Twelve M4 bolts come down through a robot's inner link and through the turning outer ring of its shoulder reducer. They need something to pull against: that is this part's whole job.

Datum is the underside of the reducer's outer ring, z = 0, on the shoulder axis; mm.
- Bolts: on a 102 circle, first at 0°, ending at z = -8.5. They are tightened from above, where only their heads can be reached.
- Reducer's outer ring: 110 across.
- Fixed reducer body inside: 85 across. The part turns round it and must not rub.
- Fixed ring below: its top is at z = -10.5.
- Link above, outside the 110: its underside is at z = 0.5.
- Beside that ring a fixed block's top is at z = -13.5. Above it, nothing else is nearer than 84 from the axis.
- Load: 110 N m of torque or 430 N m of tilt, both momentary.
- Oil film and indoor air; 400 a year.

The bolts are turned only from above, so the part must hold its own threads. One tapped ring does the work of twelve nuts that nobody could reach with a spanner.

It is turned from C45 and blackened. The height is 9.5 mm: the bolts engage over 8.5, about twice their diameter, and 1 mm of air remains above the fixed ring. Steel threads of that length take the bolts' full preload, and stand being undone for service.

The bore is 88 mm, which clears the fixed body by 1.5 mm all round and leaves 5 mm of wall inside the threads. Tilt adds about 4 x 430 / (12 x 0.102) = 1,400 N to the worst bolt, and the torque 110 / 0.051 / 12 = 180 N of shear, which friction carries. Neither asks for more section. The outside is 126 mm across, with chamfered edges.

CAD program (CadQuery, mm):

```python
"""Shoulder ring. Here z = 0 is the ring's own underside, which lies at z = -9.5 from the brief's datum."""

import cadquery as cq

LEAD_IN = 0.5
SIZE_25 = dict(spline=85, ring_circle=102, bolts=12, screw=4, clamp=126, clamp_h=9.5)
CLAMP_GAP = 3

size = SIZE_25

ring = (
    cq.Workplane("XY")
    .circle(size["clamp"] / 2)
    .circle((size["spline"] + CLAMP_GAP) / 2)
    .extrude(size["clamp_h"])
    .edges("%CIRCLE")
    .chamfer(LEAD_IN)
    .faces(">Z")
    .workplane(origin=(0, 0, 0))
    .polarArray(size["ring_circle"] / 2, 0, 360, size["bolts"])
    .hole(size["screw"])
)

result = ring
```
